Our ultra-high-vacuum gate valve has a flat housing. Please design its large face; the same part serves front and back, so we need 800 a year.

Measure from the centre of the 200 mm port:
- The port flange enters with a 220 mm spigot.
- Side bars support the part from 112 to 120 mm either side, a floor bar from 116.5 to 124.5 mm below.
- Outside, ribs cross at 211 to 219 mm and 292.5 to 300.5 mm above. A bar follows at 395.6 to 408 mm, with uprights under it at 91 mm either side.
- The top edge, at 408 mm, belongs to a metal gasket's face. The sealing line crosses it 117 mm either side.

The 216 mm gate is lowered in from above. Its rubber seal passes 0.95 mm from the inner face. Air presses from outside with 1 bar, and the face may bow 0.1 mm between supports. Bake is 250 °C with the valve open, 200 °C with it shut. Keep it light.

Stiffness sets the thickness, because the seal passes only 0.95 mm away. Above the port, the strip from spigot to lower rib is 101 mm long. With its edges free to turn, 4.76 mm plate bows 5pb⁴/384D = 0.07 mm there. Plate of 3 mm would bow about 0.28 mm, beyond the 0.1 mm allowed. Stress is low: 0.75 × 0.1 × (101/4.76)² = 34 MPa.

The part is laser-cut from 304 plate, which welds well and bears the bake. It measures 240 × 532.5 mm, out to the outer faces of the side bars and floor. The 220.3 mm hole leaves 0.15 mm all round the spigot, a close fit for the weld.

At the top, the inner edge is bevelled 1 mm deep and 2 mm high, so that it doesn't cut the seal as the gate goes in. The bevel is 216 mm wide, like the gate. It ends 9 mm short of the gasket's sealing line, which therefore crosses the full plate. The top edge is lapped with the gasket face after welding.

CAD program (FreeCAD, mm):

```python
"""Wall."""

import FreeCAD as App
import Part
from FreeCAD import Vector

FLANGE_D = 254
SPIGOT_D = 220
PORT_Z = FLANGE_D / 2
BODY_W = 240
BODY_BOTTOM = 2.5
BODY_TOP = 535
WALL_T = 4.76
WALL_LEAD = (1, 2)
GATE_D = 216


def wall_lead():
    """Section (y, z) of the lead-in at the wall's top, over which the gate's seal passes"""
    top, (wide, high) = BODY_TOP - PORT_Z, WALL_LEAD
    return [(top - 2 * high, -wide), (top + high, -wide), (top + high, 2 * wide)]


wall = Part.makeBox(BODY_W, BODY_TOP - BODY_BOTTOM, WALL_T,
                    Vector(-BODY_W / 2, BODY_BOTTOM - PORT_Z, 0))
wall = wall.cut(Part.makeCylinder(SPIGOT_D / 2 + 0.15, WALL_T + 2, Vector(0, 0, -1)))

points = [Vector(-GATE_D / 2, y, z) for y, z in wall_lead()]
lead = Part.Face(Part.makePolygon(points + points[:1])).extrude(Vector(GATE_D, 0, 0))
wall = wall.cut(lead).removeSplitter()

result = wall
Part.show(result)
```
